This part frames the left lens of clip-on sunglasses and carries everything else on that side.

Datum: the lens's middle, x toward the temple, z up, in mm. The outside follows this polygon, given as x/z/corner radius, laid on a 130 mm sphere: 27.1/4.4/16, 25.5/12.4/10, 2/18.9/96, -18.5/16.9/27, -27.3/14.6/8, -26.9/0.6/32, -19.8/-13.5/18, 0.3/-18.7/60, 17.3/-16.3/26, 24.6/-12.4/8, 27.1/-4.5/28.

- Lens: 1.4 thick, with a 105° V edge whose ridge runs 0.5 inside that outline. It must be replaceable.
- A screw lock at 27.1/1.7 pulls the rim shut. Its own faces must meet first.
- Outside, a spring bar joins at 2/17 and hooks at 15.7/15 and 19.1/-15. All of these, and the lock, need a flat 1.3 wide.
- Loads: 5 N on a hook, 24 N·mm from the bar.
- Sweat and sun cream.
- 30,000 a year.

One wire section all round suits this outline, since it is a chain of tangent arcs and the tightest is 8 mm. Half-hard 304 stainless eyewire, drawn with its groove and wound on a CNC bender, resists sweat and springs open to take a lens.

The section is 0.9 mm high and 1.8 mm deep. The groove is square, 1.1 mm wide and 0.55 mm deep, which leaves 0.35 mm in the floor and in each lip. The lens is thicker than the groove is wide, so its V edge wedges between the two lips and stands 0.4 mm inside them. The ridge stays about 0.15 mm off the floor, so only the lips locate it.

The outer edges are rounded to 0.25 mm. That leaves the 1.3 mm flat for the bar, hooks and lock.

The rim is split at the lock, on a straight run of the outline. The ends stay 0.1 mm apart when shut, so the lock's faces take the screw's load.

The part in FreeCAD (millimetres):

```python
"""Left rim."""

import math
import FreeCAD as App
import Part
from FreeCAD import Vector

LOCK_X = 27.1
OUTLINE = [(LOCK_X, 4.4, 16), (25.5, 12.4, 10), (2, 18.9, 96), (-18.5, 16.9, 27), (-27.3, 14.6, 8), (-26.9, 0.6, 32),
           (-19.8, -13.5, 18), (0.3, -18.7, 60), (17.3, -16.3, 26), (24.6, -12.4, 8), (LOCK_X, -4.5, 28)]
SPLIT_AT = (LOCK_X, 1.7)
SPLIT_GAP = 0.1  # between the wire's ends: the lock's faces meet first, and take the screw's load
RIM_HEIGHT, RIM_EDGE_R = 0.9, 0.25
RIM_DEPTH = 1.8
RIM_WALL = 0.35
LENS_R = 130
LIP_Y = RIM_DEPTH / 2 - RIM_WALL
SPHERE_CENTRE = Vector(0, LENS_R, 0)


def on_sphere(point):
    """A point of the flat outline, laid on the lens sphere so that arcs stay arcs."""
    ray = Vector(point.x, 0, point.y) - SPHERE_CENTRE * 2
    return SPHERE_CENTRE * 2 + ray * (2 * LENS_R / ray.Length) ** 2


def corner_arc(i):
    """Start, middle and end of the arc that rounds a corner of the flat outline."""
    before, corner, after = [Vector(*OUTLINE[j % len(OUTLINE)][:2]) for j in (i - 1, i, i + 1)]
    radius = OUTLINE[i][2]
    back, ahead = (before - corner).normalize(), (after - corner).normalize()
    half = back.getAngle(ahead) / 2
    reach = radius / math.tan(half)
    middle = corner + (back + ahead).normalize() * (radius / math.sin(half) - radius)
    return corner + back * reach, middle, corner + ahead * reach


corners = [corner_arc(i) for i in range(len(OUTLINE))]
flat_outline = []
for arc, following in zip(corners, corners[1:] + corners[:1]):
    start, end = arc[2], following[0]
    flat_outline += [arc, (start, (start + end) * 0.5, end)]
RIM_PATH = Part.Wire([Part.Arc(*[on_sphere(p) for p in points]).toShape() for points in flat_outline])


def section_at(point, along):
    """A plane across the rim: x outward, y toward the face, z along the rim."""
    outward = (SPHERE_CENTRE - point).cross(along)
    return App.Placement(point, App.Rotation(outward, along.cross(outward), along, "ZXY"))


# the outline runs straight up at the split; on the sphere that direction is mirrored across the ray
split_point = on_sphere(Vector(*SPLIT_AT))
split_ray = (split_point - SPHERE_CENTRE * 2).normalize()
SPLIT = section_at(split_point, Vector(0, 0, 1) - split_ray * (2 * split_ray.z))


def make_left_rim():
    face_y = RIM_DEPTH / 2
    edge_y = face_y - RIM_EDGE_R
    inset = RIM_EDGE_R * (1 - math.sqrt(0.5))
    upper_edge = Part.Arc(Vector(-RIM_EDGE_R, face_y), Vector(-inset, face_y - inset), Vector(0, edge_y))
    outside = Part.LineSegment(Vector(0, edge_y), Vector(0, -edge_y))
    lower_edge = Part.Arc(Vector(0, -edge_y), Vector(-inset, inset - face_y), Vector(-RIM_EDGE_R, -face_y))
    groove = Part.makePolygon([
        Vector(-RIM_EDGE_R, -face_y),
        Vector(-RIM_HEIGHT, -face_y),
        Vector(-RIM_HEIGHT, -LIP_Y),
        Vector(-RIM_WALL, -LIP_Y),
        Vector(-RIM_WALL, LIP_Y),
        Vector(-RIM_HEIGHT, LIP_Y),
        Vector(-RIM_HEIGHT, face_y),
        Vector(-RIM_EDGE_R, face_y),
    ])
    eyewire = Part.Wire([upper_edge.toShape(), outside.toShape(), lower_edge.toShape()] + groove.Edges)
    eyewire.Placement = SPLIT
    rim = RIM_PATH.makePipeShell([eyewire], True, False)

    gap = Part.makeBox(2 * RIM_DEPTH, 2 * RIM_DEPTH, SPLIT_GAP, Vector(-RIM_DEPTH, -RIM_DEPTH, -SPLIT_GAP / 2))
    gap.Placement = SPLIT
    return rim.cut(gap)


result = make_left_rim()
Part.show(result)
```
